The neck carries a pipette's removable, autoclaved head (121 °C) under its handle and lets it turn. Heights count from the handle's bearing face, whose opening is 21.5 mm: a 12.6 mm bore guides the neck from +29.4, a drive nut stops on its end at +31.2, and a collar with a 13.2 mm eye slides around it; from below, a wave washer of 25.6 x 21.4 mm pushes up with 40 N inside a 26 mm nut, whose 21 mm safety ring tops out at -2.85 and must stay clear. Four prongs, 2.1 x 4.6 mm within a 19 mm circle, slide through beside it, a frame clamps it from -22.4 to -12.5 with 3.95 mm pegs front and back at -17.6, and inside an 8 mm spring stands at -20.4 around a 6 mm rod. Tip loading brings 60 N upward or 1,500 N mm of rocking; 3,000 a year.

Steam and a steady spring load point to PEI, moulded with its parting at the flange so that the stem tapers 0.6 degrees both ways. The stem is 13 mm at the flange and about 12.35 mm at the top, which leaves 0.25 mm in the guide bore. A 0.7 mm chamfer leads it in.

The flange is 25.6 mm across, to match the washer, and 2.2 mm thick. Inside the washer it is 0.3 mm thicker, which leaves 0.35 mm above the safety ring. The head turns freely, yet is caught if it is pulled down. Four windows of 2.5 x 5.0 mm give the prongs 0.2 mm all round.

The bore starts at 8.5 mm, for the spring, above a 2 mm floor with a 6.4 mm hole for the rod. At the flange, 1,500 N mm on the hollow stem gives about 9 MPa. The 4.1 mm peg holes face front and back, near the neutral axis when the row rocks.

The part in build123d (millimetres):

```python
"""Neck. The handle's bearing face, from which the brief counts heights, is at z = 103."""

from math import radians, tan
from build123d import *

ADD = Mode.ADD
CUT = Mode.SUBTRACT
UP = (Align.CENTER, Align.CENTER, Align.MIN)
RIB_DRAFT = 0.6
PLAY = 0.2
LEAD_IN = 0.7
BEAM_Z = 80.6
NECK_D = 13
NECK_BORE = 8.5
NECK_TOP = 134.2
NECK_FLOOR = 2
NECK_FLANGE_D = 25.6
NECK_FLANGE_T = 2.2
PEG_D = 4.1
PEG_Z = 85.4
PUSHROD_W = 6
LID_HUB_D = 19
PRONGS = 4
PRONG_T = 2.1
PRONG_W = 4.6
WASHER_BORE = 21.4
NECK_STEP = 0.3
SOCKET_Z = 103
NECK_FOOT_D = NECK_D - 2 * (SOCKET_Z - NECK_FLANGE_T - BEAM_Z) * tan(radians(RIB_DRAFT))


def lean(length, angle=RIB_DRAFT):
    return abs(length) * tan(radians(angle))


def posts(places, d, tip, root, mode=ADD, draft=RIB_DRAFT):
    """Drafted bosses or holes along z at each (x, y), d across at the tip."""
    planes = [Plane((x, y, tip), z_dir=(0, 0, root - tip)) for x, y in places]
    add([Solid.make_cone(d / 2, d / 2 + lean(root - tip, draft), abs(root - tip), p) for p in planes], mode=mode)


def turned(*outline, mode=ADD):
    """Revolves an outline of (radius, z) about the axis."""
    with BuildSketch(Plane.XZ) as section:
        Polygon(*outline, align=None)
    revolve(section.sketch.faces(), Axis.Z, mode=mode)


under, eye, top = SOCKET_Z - NECK_FLANGE_T, PUSHROD_W / 2 + PLAY, NECK_D / 2 - lean(NECK_TOP - SOCKET_Z)
step, ring = under - NECK_STEP, WASHER_BORE / 2 - PLAY
with BuildPart() as neck:
    turned((eye, BEAM_Z), (NECK_FOOT_D / 2, BEAM_Z), (NECK_D / 2, step), (ring, step), (ring, under), (NECK_FLANGE_D / 2, under),
           (NECK_FLANGE_D / 2, SOCKET_Z), (NECK_D / 2, SOCKET_Z), (top, NECK_TOP - LEAD_IN), (top - LEAD_IN, NECK_TOP), (eye, NECK_TOP))
    posts([(0, 0)], NECK_BORE, BEAM_Z + NECK_FLOOR, NECK_TOP, CUT)
    with Locations((0, 0, step)), PolarLocations((LID_HUB_D - PRONG_T) / 2, PRONGS):
        Box(PRONG_T + 2 * PLAY, PRONG_W + 2 * PLAY, SOCKET_Z - step, align=UP, mode=CUT)
    with Locations((0, 0, PEG_Z)):
        Cylinder(PEG_D / 2, NECK_D, rotation=(90, 0, 0), mode=CUT)

result = neck.part
```
